This is the front end of a servo motor. Measure z from its mounting face, positive into the motor. The machine offers four M8 bolts on an 88.9 mm square and a register for a 55.55 x 2.4 mm pilot; nothing else may stand proud. A 47 x 14 mm bearing starts at z = 9. A plate behind it, at z = 23, has four M4 threads on a 66 mm circle. A 35 x 7 mm shaft seal goes in from outside, starting at z = -2.4. The stator tube begins at z = 16, with a 101 mm bore 8 mm deep, 106.5 mm outside, and a 1.7 mm notch at radius 51.5 mm, -45° from x. Four M5 tie rods at x ±30, y ±49 clamp it; their heads and washers are 5 mm high together. Each pulls up to 7.3 kN when hot. The bearing carries 520 N, and up to 1,000 N along the axis. Windings begin at z = 33. Coolant splashes the outside. We need 1,000 a year.

A thousand a year suits a sand casting in A356, with the seats turned and the holes milled. The sides stay as cast, with 1.5° of draft.

The plate is 108 mm square and 12 mm thick, so the bolt holes keep almost 5 mm to the edge. Notches 6 mm deep sink the rod heads 1 mm under the face and leave 6 mm beneath the washers.

Seal and bearing share one axis, with a wall between them as the stop for each. The hub ends at 22.8 mm, 0.2 mm short of the bearing, so the plate behind clamps the ring and not the hub. Its screws enter from the front through 9 mm deep counterbores.

A 100.92 mm spigot centres the tube. Its groove squeezes a 2 mm O-ring to 1.6 mm. A cast trough between hub and spigot avoids a solid 23 mm lump and leaves the spigot a wall of about 5 mm. A 1.5 mm spring pin in the collar enters the tube's notch.

The model, in CadQuery:

```python
"""Front flange."""

from math import radians, tan
import cadquery as cq

CLEARANCE = {2.5: 3.0, 3: 3.4, 4: 4.5, 5: 5.5}
DRILL_POINT = 118
LEAD_IN = 0.5
SPIGOT_PLAY = 0.08
DRAFT, CORE_DRAFT, CAST_R = 1.5, 2, 3
TUBE_DOWEL = (1.5, 6, 4.5)
FRAME, COLLAR_D, COLLAR_L = 108, 107.5, 4
REGISTER_D = 101
TUBE_DOWEL_R = 51.5
TUBE_DOWEL_ANGLE = -45
SPIGOT_L, SPIGOT_BORE = 7, 90
GROOVE_D = 97.8
GROOVE_W = 2.7
GROOVE_AT = 2.3
ROD_D, ROD_X, ROD_Y = 5, 30, 49
FLANGE_T, FLANGE_R = 12, 8
BOLT_SQUARE, BOLT_HOLE = 88.9, 9
PILOT_D, PILOT_H = 55.55, 2.4
NOTCH_W, NOTCH_DEPTH = 15, 6
SEAL_D, SEAL_W, THROAT_D = 35, 7, 26
FRONT_BEARING, FRONT_BEARING_Z = (20, 47, 14, 28.6), 9  # 6204: bore, outside, width, inner ring
HUB_D, HUB_END, RELIEF_D, RELIEF_L = 76, 22.8, 41, 2  # the bearing stands proud of the hub
RETAINER_CIRCLE = 66
RETAINER_SINK = (8, 9)
TUBE_Z = FLANGE_T + COLLAR_L
SPIGOT_D, SPIGOT_END = REGISTER_D - SPIGOT_PLAY, TUBE_Z + SPIGOT_L


def turned(points):
    """A solid turned about Z from an outline of (diameter, z)."""
    outline = [(d / 2, z) for d, z in points]
    return cq.Workplane("XZ").polyline(outline).close().revolve(360, (0, 0, 0), (0, 1, 0))


def drilled(d, depth):
    """The room of a blind drilled hole under z = 0."""
    return turned([(0, 0), (d, 0), (d, -depth), (0, -depth - d / 2 / tan(radians(DRILL_POINT / 2)))])


def flange_recess():
    """The cast trough between the bearing hub and the spigot."""
    top = SPIGOT_END + CAST_R
    lean = 2 * (top - FLANGE_T - 1) * tan(radians(CORE_DRAFT))
    corners = [
        ((HUB_D + lean) / 2, FLANGE_T + 1),
        ((SPIGOT_BORE + 1 - lean) / 2, FLANGE_T + 1),
        ((SPIGOT_BORE + 1) / 2, top),
        (HUB_D / 2, top),
    ]
    trough = cq.Sketch().polygon([*corners, corners[0]]).vertices("<Y").fillet(CAST_R)
    return cq.Workplane("XZ").placeSketch(trough).revolve(360, (0, 0, 0), (0, 1, 0))


# pilot, collar and grooved spigot
turned_body = turned([
    (0, -PILOT_H),
    (PILOT_D - 2 * LEAD_IN, -PILOT_H),
    (PILOT_D, -PILOT_H + LEAD_IN),
    (PILOT_D, FLANGE_T),
    (COLLAR_D, FLANGE_T),
    (COLLAR_D, TUBE_Z),
    (SPIGOT_D, TUBE_Z),
    (SPIGOT_D, TUBE_Z + GROOVE_AT),
    (GROOVE_D, TUBE_Z + GROOVE_AT),
    (GROOVE_D, TUBE_Z + GROOVE_AT + GROOVE_W),
    (SPIGOT_D, TUBE_Z + GROOVE_AT + GROOVE_W),
    (SPIGOT_D, SPIGOT_END - LEAD_IN),
    (SPIGOT_D - 2 * LEAD_IN, SPIGOT_END),
    (0, SPIGOT_END),
])

# seal seat, throat, bearing seat and the hub's end face
bore = turned([
    (0, -PILOT_H),
    (SEAL_D + 2 * LEAD_IN, -PILOT_H),
    (SEAL_D, -PILOT_H + LEAD_IN),
    (SEAL_D, SEAL_W - PILOT_H),
    (THROAT_D, SEAL_W - PILOT_H),
    (THROAT_D, FRONT_BEARING_Z - RELIEF_L),
    (RELIEF_D, FRONT_BEARING_Z - RELIEF_L),
    (RELIEF_D, FRONT_BEARING_Z),
    (FRONT_BEARING[1], FRONT_BEARING_Z),
    (FRONT_BEARING[1], HUB_END - LEAD_IN),
    (FRONT_BEARING[1] + 2 * LEAD_IN, HUB_END),
    (HUB_D + CAST_R, HUB_END),
    (HUB_D + CAST_R, HUB_END + 1),
    (0, HUB_END + 1),
])

# notches sink the tie rods' heads under the mounting face
notches = (
    cq.Workplane("XY")
    .rarray(2 * ROD_X, FRAME, 2, 2)
    .slot2D(FRAME - 2 * ROD_Y + NOTCH_W, NOTCH_W, 90)
    .extrude(NOTCH_DEPTH)
)

tube_dowel_hole = (
    drilled(TUBE_DOWEL[0], TUBE_DOWEL[2])
    .translate((TUBE_DOWEL_R, 0, TUBE_Z))
    .rotate((0, 0, 0), (0, 0, 1), TUBE_DOWEL_ANGLE)
)

mounting_face = cq.Workplane("XY").workplane(invert=True)

flange = (
    cq.Workplane("XY")
    .workplane(offset=-FLANGE_T, invert=True)
    .placeSketch(cq.Sketch().rect(FRAME, FRAME).vertices().fillet(FLANGE_R))
    .extrude(FLANGE_T, taper=DRAFT)
    .union(turned_body)
    .cut(flange_recess())
    .cut(bore)
    .cut(notches)
    .cut(tube_dowel_hole)
    .copyWorkplane(mounting_face)
    .rarray(BOLT_SQUARE, BOLT_SQUARE, 2, 2)
    .hole(BOLT_HOLE)
    .copyWorkplane(mounting_face)
    .rarray(2 * ROD_X, 2 * ROD_Y, 2, 2)
    .hole(CLEARANCE[ROD_D])
    .copyWorkplane(mounting_face)
    .polarArray(RETAINER_CIRCLE / 2, 0, 360, 4)
    .cboreHole(CLEARANCE[4], *RETAINER_SINK)
)

result = flange
```
